Twelve air valves, about 3 kg together, need a common carrier inside the control box of a lifting arm that is moved between sites by van. The carrier stands on 10 mm spacers on four M8 screws, at x = ±90 and y = 120 and −140 from its middle, in a space 310 × 420 mm. Two air regulators, 50 mm square, hang from the top of the box at x = ±85, down to y = 126 and 33 mm in front of the spacers; they come out once their panel nuts are off.

The valves take M5 screws at these places: x = −10, 35, 75 and 115 with y = 56 and −36; x = −40, 0 and 40 with y = 92 and 148; x = −75 with y = 92 and −32; x = −115 with y = −44 and −136; x = −66 with y = −54 and −146; y = −85 with x = −38 and 118; y = −138 with x = 2 and 58. Their screws reach 6 mm past the valves' feet. The air is damp at times; 200 are needed a year.

The valves go on and off from the front, so their screws need threads in the carrier itself. Box sheet of 1.5 mm would give an M5 screw less than two turns. I take 4.76 mm S235, which gives six, and no loose nuts behind.

The 6 mm of screw comes 1.2 mm out at the back, well inside the 10 mm gap that the spacers leave.

At 270 × 330 mm the plate reaches at least 16 mm past the middle of every valve screw, so the valves' feet are backed all round. It also leaves room at the walls of the box to lift it out, but its top 39 mm lie behind the two regulators, so these come out first.

The outline and the four 9 mm mounting holes are laser-cut, with 6 mm corner radii. The 24 valve holes are drilled in a jig and tapped through. Zinc plating covers the damp.

The part in FreeCAD (millimetres):

```python
"""Valve plate."""

import FreeCAD as App
import Part
from FreeCAD import Vector

T5 = 4.76
CLEAR = {4: 4.5, 5: 5.5, 6: 6.6, 8: 9, 10: 11, 12: 13.5, 16: 17.5}
BAR_Z = (1640, 1900)
BAR_SCREW_AT = 90
BOX_Z = 1780
VALVE_PLATE = (270, 330)
VALVE_AT = {"Booster": (-75, 30), "Blocking valve": (-10, 10), "Selector": (35, 10), "Grip valve": (75, 10), "Brake valve": (115, 10),
            "Manifold": (40, -85), "Sink valve": (-115, -90), "Set-down valve": (-66, -100), "Ramp throttle": (-40, 120),
            "Unload valve": (0, 120), "Blow-off valve": (40, 120), "Whistle": (30, -138)}


def hole(x, y, d):
    """A cutter for a hole right through the plate."""
    return Part.makeCylinder(d / 2, T5 + 2, Vector(x, y, -1))


BOX_SCREWS = [(s * BAR_SCREW_AT, z - BOX_Z) for s in (-1, 1) for z in BAR_Z]
SLIM_SCREWS, SHORT_SCREWS = [(0, -46), (0, 46)], [(0, -28), (0, 28)]
# the screws of each valve, from its centre
VALVES = {
    "Booster": [(0, -62), (0, 62)],
    "Blocking valve": SLIM_SCREWS,
    "Selector": SLIM_SCREWS,
    "Grip valve": SLIM_SCREWS,
    "Brake valve": SLIM_SCREWS,
    "Manifold": [(-78, 0), (78, 0)],
    "Sink valve": SLIM_SCREWS,
    "Set-down valve": SLIM_SCREWS,
    "Ramp throttle": SHORT_SCREWS,
    "Unload valve": SHORT_SCREWS,
    "Blow-off valve": SHORT_SCREWS,
    "Whistle": [(-28, 0), (28, 0)],
}
VALVE_SCREWS = [(x + u, y + v) for name, (x, y) in VALVE_AT.items() for u, v in VALVES[name]]
VALVE_PLATE_HOLES = [hole(x, y, 5) for x, y in VALVE_SCREWS]  # M5, cut at the thread's outer diameter

width, height = VALVE_PLATE
plate = Part.makeBox(width, height, T5, Vector(-width / 2, -height / 2, 0))
corners = [e for e in plate.Edges if e.BoundBox.ZLength > T5 / 2]
plate = plate.makeFillet(6, corners)
plate = plate.cut([hole(x, y, CLEAR[8]) for x, y in BOX_SCREWS] + VALVE_PLATE_HOLES)

result = plate
Part.show(result)
```
